The steering of each axle on an outdoor robot needs a toothed bar that slides 60 mm each way and pushes the wheels' tie rods with up to 6 kN. A 17-tooth pinion, module 2 with a 20° pressure angle, drives it at its middle, with the axes 27 mm apart. Opposite the pinion, a bronze yoke slides on the bar's back and lets it lift by 0.1 mm at most. Two bronze bushes, 24.96 mm in the bore once pressed in, guide it between 209 and 234 mm from the middle on each side, and a rubber wiper runs on it just outside each bush. A ball joint with an M14 × 1.5 stud, 18 mm long, screws into each end; at full travel its back must meet a fixed stop 240 mm from the middle. Water and grit reach the ends. 120 are needed a year.

The stops give the length: 240 + 60 = 300 mm each side, so 600 mm. The bushes give the diameter, 24.9 mm over the chrome, which leaves 0.06 mm of play.

Twenty-five tooth gaps cover 157 mm. That is the 120 mm of travel plus 18 mm at each end for the mesh. At full travel the teeth still stop 70 mm short of a bush, so in use they never cut the bronze or a wiper.

The pitch line lies 10 mm above the axis, where a tooth is about 14.7 mm long. If one tooth takes all 6 kN, its root sees roughly 6,000 / (14.7 × 2 × 0.484) = 420 MPa, where 0.484 is a rack tooth's form factor. That calls for 42CrMo4 with induction-hardened teeth.

Bright bar is sawn, cut with teeth and tapped 22 mm deep at both ends, then hardened and ground. The running surfaces get 0.025 mm of hard chrome against rust and grit; teeth and threads are masked.

The wipers' lips are 24.55 mm across when free, so a square, sharp end 24.9 mm across could cut them when they are pushed on. Each end therefore has a chamfer 0.8 mm long at 30° to the axis, which begins at about 24 mm. Its edges are rounded to a 0.3 mm radius after grinding, before the chrome. With the rounding it takes up 0.9 mm of the bar; it can't be much longer, as at full travel the wiper reaches to 1 mm from the bar's end.

The part in build123d (millimetres):

```python
"""Rack."""

import math
from collections import defaultdict
from build123d import *

RACK_D = 25
RACK_L = 600
RACK_GAPS = 25
RACK_PITCH_LINE = 10
GEAR_MODULE = 2
BACKLASH = 0.15
BOTH = (-1, 1)
PITCH = {3: 0.5, 4: 0.7, 5: 0.8, 6: 1, 8: 1.25, 10: 1.5, 12: 1.75}
TAP_DRILL = {3: 2.5, 4: 3.3, 5: 4.2, 6: 5, 8: 6.8, 10: 8.5}


def mirrored(half):
    """An outline from its half on the +x side."""
    return [*half, *[(-p[0], *p[1:]) for p in reversed(half) if p[0]]]


def outline(points, plane=Plane.XY, corner=fillet):
    """A sketch through (u, v) or (u, v, size of that corner's radius)."""
    if sum(a[0] * b[1] - b[0] * a[1] for a, b in zip(points, [*points[1:], points[0]])) < 0:
        points = points[::-1]
    with BuildSketch(plane) as sketch:
        Polygon(*[p[:2] for p in points], align=None)
        for u, v, size in [p for p in points if len(p) == 3]:
            corner(sketch.vertices().sort_by_distance((u, v, 0))[0], size)
    return sketch.sketch


def half_section(*points):
    """Half of a turned piece, through (r, z) or (r, z, chamfer)."""
    return outline(points, Plane.XZ, chamfer)


def block(x, y, z, mode=Mode.ADD):
    with Locations((sum(x) / 2, sum(y) / 2, sum(z) / 2)):
        Box(abs(x[1] - x[0]), abs(y[1] - y[0]), abs(z[1] - z[0]), mode=mode)


def drilled(at, along, d, depth, **more):
    return dict(at=list(at), along=list(along), d=d, depth=depth, **more)


def tapped(at, along, size, length, fine=None):
    """A thread of that length, drilled three pitches deeper."""
    pitch = fine or PITCH[size]
    return drilled(at, along, size - fine if fine else TAP_DRILL[size], length + 3 * pitch, tap=size, tap_depth=length, **({"pitch": fine} if fine else {}))


def drill(holes):
    """Cuts a table of holes, each with its drill's point, from the piece that is being built."""
    kinds = defaultdict(list)
    for h in holes:
        kinds[h.get("ream", h["d"]), h["depth"], h.get("tap", 0), h.get("tap_depth", 0), h.get("countersink", 0)].append(Plane(h["at"], z_dir=h["along"]))
    for (d, depth, tap, length, sink), planes in kinds.items():
        mouth = [(tap / 2, 0), (tap / 2, length), (d / 2, length)] if tap else [(sink / 2, 0), (d / 2, (sink - d) / 2)] if sink else [(d / 2, 0)]
        with BuildPart() as cutter:
            revolve(half_section((0, 0), *mouth, (d / 2, depth), (0, depth + 0.3 * d)), axis=Axis.Z)
        subtract(cutter.part, planes)


def subtract(shape, places):
    with Locations(*places):
        add(shape, mode=Mode.SUBTRACT)


RACK_HOLES = [tapped((s * RACK_L / 2, 0, 0), (-s, 0, 0), 14, 22, 1.5) for s in BOTH]
RACK_CHROME = 0.025
RACK_GROUND = RACK_D - 0.1 - 2 * RACK_CHROME  # the bushes close by 0.04 when they are pressed in, which leaves 0.06 of play over the chrome
PRESSURE_ANGLE = math.radians(20)
LEAD_L, LEAD_ANGLE, LEAD_ROUND = 0.8, math.radians(30), 0.3  # a chamfer on each end, over which the wipers' lips are pushed on

m, slope = GEAR_MODULE, math.tan(PRESSURE_ANGLE)
gap = math.pi * m / 4 + BACKLASH / 4
end, r = RACK_L / 2, RACK_GROUND / 2
with BuildPart() as part:
    revolve(outline(mirrored([(end, 0), (end, r - LEAD_L * math.tan(LEAD_ANGLE), LEAD_ROUND), (end - LEAD_L, r, LEAD_ROUND)])), axis=Axis.X)
    block((-math.pi * m * RACK_GAPS / 2, math.pi * m * RACK_GAPS / 2), (-RACK_D, RACK_D), (RACK_PITCH_LINE + m, RACK_D), Mode.SUBTRACT)
    with BuildSketch(Plane.XZ):
        with Locations((0, RACK_PITCH_LINE)), GridLocations(math.pi * m, 0, RACK_GAPS, 1):
            Polygon(*mirrored([(gap - 1.25 * m * slope, -1.25 * m), (gap + m * slope, m)]), align=None)
    extrude(amount=RACK_D, both=True, mode=Mode.SUBTRACT)
    drill(RACK_HOLES)

result = part.part
```
